We need one bush for five joints in a small gripper, 1,000 a year. At each joint a 3 mm plastic link swings on a fixed member, and an M3 screw runs through both.

- Link: reamed 5.00 hole, thickness 3 ± 0.3. It must turn freely with the screw tight, and not rub on the fixed member.
- Fixed member: 3 mm thick, reamed 5.00 hole. One is an aluminium bar, up to 0.06 thin, that takes a bush from each side in the same hole.
- Headroom: 6.0 mm from the fixed member's face to a plate above, which must also hold a screw head 1.65 high.
- The screw head or nut on the link's side is at least 6.9 across.

A link carries up to 105 N if the gripper is knocked. Some of the clamped members are acrylic, so the screw gets only 0.15 N m. No lubrication.

The screw has to clamp the bush, not the link, so the bush is a journal longer than the link is thick. It is turned from brass, which runs dry against plastic.

The journal is 4.95 across and 3.4 long: 0.05 of play in the hole, and at least 0.1 endways on the thickest link. A collar 7.5 across and 0.5 thick keeps the link off the fixed member. Journal, collar and screw head stack to 5.55, inside the 6.0 headroom; a 1 mm collar would touch the plate.

Beyond the collar a 4.95 spigot, 1.4 long, centres the bush. Two of them meet in the aluminium bar with 2.8 of its 2.94 used, so neither holds the other off its seat.

At 105 N, 2.2 from the seat, the moment is 230 N mm. A screw at 0.15 N m clamps with roughly 250 N, which over the collar's 3.75 radius resists about 940. The bore is 3.2, and both ends have 0.3 chamfers.

The model, in build123d:

```python
"""Link bush, standing on its journal's free end at z = 0. The link turns on the journal; the spigot above the collar sits in the fixed member."""

from build123d import *

ACRYLIC = 3  # extruded sheet, ISO 7823-2, which strays by 0.3 at most; annealed after cutting
M3_HOLE = 3.2
BORE = 5
RUN_PLAY = 0.05
END_PLAY = 0.4  # more than the sheet's thickness strays
JOURNAL_D, JOURNAL_L = BORE - RUN_PLAY, ACRYLIC + END_PLAY
BUSH_CHAMFER = 0.3
LINK_COLLAR_D, LINK_COLLAR_T, SPIGOT_L = 7.5, 0.5, 1.4
UP = (Align.CENTER, Align.CENTER, Align.MIN)

with BuildPart() as bush:
    Cylinder(JOURNAL_D / 2, JOURNAL_L + LINK_COLLAR_T + SPIGOT_L, align=UP)
    chamfer(bush.edges().filter_by(GeomType.CIRCLE), BUSH_CHAMFER)
    with Locations((0, 0, JOURNAL_L)):
        Cylinder(LINK_COLLAR_D / 2, LINK_COLLAR_T, align=UP)
    Hole(M3_HOLE / 2)

result = bush.part
```
